- Carries one free wheel of a tracked robot, overhung from a side plate.
- Datum: the plate's outer face. The plate is 2.5 mm thick, with a 4.3 mm hole or slot at each place, open to a driver from inside.
- The wheel has two ball bearings, 4 mm bore. Their inner rings are 5 mm outside, and 22.2 mm over their outer faces. Round them, out to 6.3 mm diameter, the shields lie 0.2 mm behind these faces. The wheel's middle runs 26.1 mm from the datum.
- At one place in five the axle stands on a washer 0.8 mm thick, yet all wheels must be able to run in one line.
- The wheel must come off from outside without loosening the axle.
- Worst load: 75 N across the axle at the wheel's middle, at the place with the washer.
- 30,000 a year, all alike; dry, dusty rooms.

A cantilever with a bearing seat and a shoulder is a turned part, and 303 stainless cuts freely and needs no coating. It comes from 7 mm bar. The bar's full diameter forms the foot, 14.2 mm long, which stands the wheel off the plate. An M4 thread 8.7 mm deep in the foot takes a screw from inside. The foot's edge is broken by only 0.1 mm, to keep the seat wide.

The journal is 3.99 mm for the 4 mm bearings. At the shoulder it sees 75 N × 11.1 mm, about 135 MPa, below the steel's yield of some 240. The shoulder is coned down to 5.2 mm, so that it bears on the inner ring.

The total length is 37.3 mm: the foot, 22.2 of wheel and 0.9 of float. That float exceeds the 0.8 mm washer, so a packed axle still lets its wheel run in line. An M2 thread in the tip takes the screw and washer that keep the wheel on.

The model, in build123d:

```python
"""Axle."""

from math import radians, tan
from build123d import *

DISC_T = 2
WHEEL_PILLAR = 17
BEARING_BORE = 4
FLANGE_W = 0.6
AXLE_D, AXLE_STAND, ROOT_EDGE = 7, 14.2, 0.1
SHOULDER_D = 5.2  # meets the bearing's inner ring only
END_FLOAT = 0.9  # outlasts the tolerances of discs and pillars, and lets the track line the wheels up
JOURNAL_D = BEARING_BORE - 0.01
AXLE_L = AXLE_STAND + WHEEL_PILLAR + 2 * (DISC_T + FLANGE_W) + END_FLOAT
AXLE_M4, AXLE_M2 = (8.7, 10.8), (7, 8.5)  # depth tapped and drilled
LEAD_IN = 0.3
ON_Z = (Align.CENTER, Align.CENTER, Align.MIN)


def blind_hole(d, depth, drill_d, drilled):
    """A tapped or reamed hole from z = 0 down, with the drilled part and the drill's point under it."""
    point = drill_d / 2 / tan(radians(59))
    with BuildPart() as hole:
        with BuildSketch(Plane.XZ):
            Polygon((0, 0), (0, -drilled - point), (drill_d / 2, -drilled), (drill_d / 2, -depth), (d / 2, -depth), (d / 2, 0), align=None)
        revolve(axis=Axis.Z)
    return hole.part


root, tip = blind_hole(4, AXLE_M4[0], 3.3, AXLE_M4[1]), blind_hole(2, AXLE_M2[0], 1.6, AXLE_M2[1])
with BuildPart() as axle:
    Cylinder(AXLE_D / 2, AXLE_STAND, align=ON_Z)
    Cylinder(JOURNAL_D / 2, AXLE_L, align=ON_Z)
    rims = axle.edges().filter_by(GeomType.CIRCLE)
    chamfer(rims.group_by(SortBy.RADIUS)[-1].sort_by(Axis.Z)[-1], (AXLE_D - SHOULDER_D) / 2)
    chamfer(axle.edges().filter_by(GeomType.CIRCLE).sort_by(Axis.Z)[-1], LEAD_IN)
    chamfer(axle.edges().filter_by(GeomType.CIRCLE).sort_by(Axis.Z)[0], ROOT_EDGE)
    with Locations(Rot(180, 0, 0)):
        add(root, mode=Mode.SUBTRACT)
    with Locations((0, 0, AXLE_L)):
        add(tip, mode=Mode.SUBTRACT)

result = axle.part
```
